The nozzle leads a cleaning tip into a fibre adapter and carries the hand's push, up to 100 N. All lengths count rearward from its front end.

- Adapter: the front end seats on a sleeve holder, on a circle of at most 5 mm. Neighbouring plugs leave 8 mm of width further back.
- Inside: a 2.4 mm head slides through the front end. It has a 3.6 mm collar from 29.1 mm, then a 3.5 mm spring, then a turning shaft of 3.9 mm from 46.3 mm and 4.7 mm from 92.1 mm.
- Housing: a 6.7 mm hole, 6 mm long, slides along the nozzle. Its front edge moves between 72.3 and 60.3 mm.
- Carriage: a slot from 95 to 96.6 mm, 9.6 mm wide and 11.5 mm high, holds it against turning. The wall ahead has a 7.5 mm hole. Slot and hole are open below, where the fixed frame forms the slot's floor and the flange slides along it.
- Cap: its 4.6 mm mouth reaches back to 13.8 mm, with two pips 4.1 mm apart at 12.7 to 13.1 mm that must snap on.

It runs dry. Yearly need: 200,000.

Acetal slides dry in the housing and on the shaft, and moulds with flange, step and snap ring in one piece. The mould parts along the length, over a stepped core pin whose thin tip the two halves hold. The bores taper by 0.5° a side to release it.

The front is 4.3 mm across with a 2.55 mm bore for the head. At 28.3 mm the bore steps up to 3.8 mm for collar and spring, and it reaches about 5 mm at the rear, where it carries the shaft. Outside, the tube is 6.5 mm wherever the housing slides, and swells to 7.4 mm before the flange.

For the cap there is a ring of 4.4 mm with a 4 mm throat behind it, in which the pips lie unstrained. That throat is the weakest section: 6.5 mm², so 100 N gives 15 MPa, well within acetal. The flange is 9.4 x 11.3 mm and 1.4 mm thick.

CAD program (OpenSCAD, mm):

```openscad
/*
Nozzle. Origin at the tip. The foot of its flange rides on the frame.
The y values below count from the housing's front edge at rest, 72.3 mm behind the tip.
*/

$fn = 96;
eps = 0.01;

core_draft = 0.5;
wall = 1.2;
play = 0.1;
nozzle_tip = -72.3;
nozzle_step = -44;
nozzle_d = 6.5;
neck_d = 4.9;
ring_d = 4.4;
seat_d = 4.3;  // before the ring that holds the cap
throat_d = 4;  // behind it
swell_y = 7;
swell_d = 7.4;
tip_bore = 2.55;
spring_bore = 3.8;
flange_t = 1.4;
flange_w = 9.4;
floor_z = -5.8;
roof_z = 5.7;
front_y = 21.5;
flange_y = front_y + wall + play;
cap_rear = -58.5;
end = flange_y + flange_t;

// A body of revolution about Y, from [diameter, y] corners; y = origin becomes 0.
module turned(profile, origin = 0) {
    rotate([-90, 0, 0])
        rotate_extrude()
            polygon([for (p = profile) [p[0] / 2, p[1] - origin]]);
}

function widened(d, length, angle = core_draft) = d + 2 * length * tan(angle);

// The corners of the cap's seat, with a ring and a throat behind it.
function seat(tip, mouth) = [
    [seat_d - 0.4, tip],
    [seat_d, tip + 0.4],
    [seat_d, mouth - 3],
    [ring_d, mouth - 1.8],
    [ring_d, mouth - 1.4],
    [throat_d, mouth - 1.15],
    [throat_d, mouth - 0.3],
    [ring_d, mouth]
];

module flange() {
    translate([-flange_w / 2, flange_y - nozzle_tip, floor_z + play])
        cube([flange_w, flange_t, roof_z - floor_z - 2 * play]);
}

module body() {
    turned([
        [0, nozzle_tip],
        each seat(nozzle_tip, cap_rear),
        [neck_d, nozzle_step - 2],
        [nozzle_d, nozzle_step - 0.8],
        [nozzle_d, swell_y],
        [swell_d, swell_y + 1],
        [swell_d, end],
        [0, end]
    ], nozzle_tip);
}

module bore() {
    rear_bore = widened(spring_bore, end - nozzle_step);
    turned([
        [0, nozzle_tip - eps],
        [tip_bore, nozzle_tip - eps],
        [tip_bore, nozzle_tip],
        [widened(tip_bore, nozzle_step - nozzle_tip), nozzle_step],
        [spring_bore, nozzle_step],
        [rear_bore, end],
        [rear_bore, end + eps],
        [0, end + eps]
    ], nozzle_tip);
}

difference() {
    union() {
        flange();
        body();
    }
    bore();
}
```
